An M6 screw is clamped in the slot of a folded steel arm by one nut above and one below, each 10 mm across flats. The arm's two walls are 2 mm thick and 6.6 mm apart, so 10.6 mm over their outsides, and 13 mm deep. This part goes between nut and arm, on both edges. It must carry 880 N from the nut to the walls, keep them from spreading, and slide along with the screw when the nut is slack. Each clamp takes two: 400,000 a year.

A plain washer would carry the load but let the walls spread, so this one has two lips turned over their outsides. It is stamped from 1.5 mm DC01, which bends easily to a 0.75 mm inside radius, and zinc plated.

The body is a 13.6 mm disc, trimmed to 10.4 mm between the bends, with a 6.4 mm hole for the screw. It reaches over both walls, which the nut alone covers only in part.

The lips are 8.5 mm wide and reach a little over 3 mm down the walls. I bend them to 100° instead of square. Their ends then close to about 0.2 mm from each wall, while the bends stay clear of the arm's edges and the washer sits flat. That gap lets it slide, yet stops the walls soon after they start to spread. The lips' corners are rounded to 1.5 mm.

The model, in build123d:

```python
"""Saddle washer."""

from build123d import *

T = 2
SLOT = 6.6
WASHER_T, WASHER_D, WASHER_HOLE = 1.5, 13.6, 6.4
LIP_W, LIP_L, LIP_R, LIP_CORNER = 8.5, 2.4, 0.75, 1.5
LIP_ANGLE = 100  # past square, so that the lips' ends close on the bar while their bends clear its edges
SADDLE = SLOT + 2 * T - 0.2  # flat width between the lips' bends


def washer_plan():
    with BuildSketch() as plan:
        Circle(WASHER_D / 2)
        Rectangle(WASHER_D, SADDLE, mode=Mode.INTERSECT)
        Circle(WASHER_HOLE / 2, mode=Mode.SUBTRACT)
    return plan.sketch


with BuildPart() as washer:
    with BuildSketch(Plane.YZ):  # the lips, which keep the bar's walls from spreading
        with BuildLine():
            flat = Line((0, WASHER_T / 2), (SADDLE / 2, WASHER_T / 2))
            bend = JernArc(flat @ 1, flat % 1, LIP_R + WASHER_T / 2, -LIP_ANGLE)
            PolarLine(bend @ 1, LIP_L, -LIP_ANGLE)
        trace(line_width=WASHER_T)
        mirror(about=Plane.YZ)
    extrude(amount=LIP_W / 2, both=True)
    fillet([e for end in washer.faces().sort_by(Axis.Z)[:2] for e in end.edges().sort_by(SortBy.LENGTH)[:2]], LIP_CORNER)
    extrude(washer_plan(), amount=WASHER_T)
    Hole(WASHER_HOLE / 2)

result = washer.part
```
